The cubicle's earth bar is bolted to the rear of a circuit breaker's painted steel frame by one M12 x 20 bolt with a washer 24 mm across and 2.5 thick, and this part gives the bolt its thread and the bar its contact face. It sits at a 22.2 mm hole in the frame's 4 mm rear sheet, 105 mm to the right of the middle and 40 mm above the feet, centred on a web 90 mm wide between two windows. The face must stay bare and free of rust indoors for the breaker's whole life, the thread must bear full tightening of the bolt, and 3,000 are needed a year.

A bare contact face that doesn't rust rules out painted or plain mild steel, so the pad is turned from 304L stainless bar. It is welded into the frame, and its face is masked while the frame is coated.

The sheet alone would give an M12 thread only 4 / 1.75 = 2.3 turns. The pad is 16 mm long and threaded right through, which gives nine. The bolt doesn't fill them all: its 20 mm less the washer's 2.5 leave 17.5 mm for bar and thread, so through a bar 5 mm thick it holds in 12.5 mm, or seven turns, which is still more than its own diameter. A thicker bar needs a bolt that is longer by the difference.

A 22 mm spigot centres it in the hole with 0.2 mm of play and reaches 8 mm past the sheet on the inside. The 34 mm flange overlaps the hole by about 6 mm all round, which gives the weld a seat and the bar a wider face than the washer. It is 4 mm thick, so the bar lies on stainless steel and stands clear of the paint around it. Both ends are chamfered 0.8 mm.

CAD program (build123d, mm):

```python
"""Earth pad. Stainless; the earth bar lies on its bare face"""

from build123d import *

PAD_H = 4
UP = (Align.CENTER, Align.CENTER, Align.MIN)
O = (0, 0)


def outline(corners):
    """A polygon; a third number rounds that corner."""
    with BuildSketch() as sketch:
        Polygon(*[c[:2] for c in corners], align=None)
        for c in corners:
            if len(c) > 2:
                fillet(sketch.vertices().sort_by_distance((c[0], c[1], 0))[0], c[2])
    return sketch.sketch


def half_section(corners):
    """An outline of (radius, z) to revolve."""
    return Plane.XZ * outline(corners)


def stepped(z, *steps):
    """The half section of a shaft that starts at z, from (diameter, length)."""
    corners = [(0, z)]
    for d, length in steps:
        corners += [(d / 2, z), (d / 2, z + length)]
        z += length
    return half_section(corners + [(0, z)])


def boss(d, z, *spots, mode=Mode.ADD):
    """Cylinders between two heights."""
    with Locations(*[(*p, z[0]) for p in spots or [O]]):
        Cylinder(d / 2, z[1] - z[0], align=UP, mode=mode)


def holes(d, *spots, z=(-700, 700)):
    boss(d, z, *spots, mode=Mode.SUBTRACT)


def rims(builder, *levels):
    """The round edges at both ends of a turned piece, or at these of its levels."""
    groups = builder.edges().filter_by(GeomType.CIRCLE).group_by(Axis.Z)
    return [edge for level in levels or (0, -1) for edge in groups[level]]


face = 34

with BuildPart() as pad:
    revolve(stepped(0, (face, PAD_H), (22, 12)), Axis.Z)
    chamfer(rims(pad), 0.8)
    holes(12)

result = pad.part
```
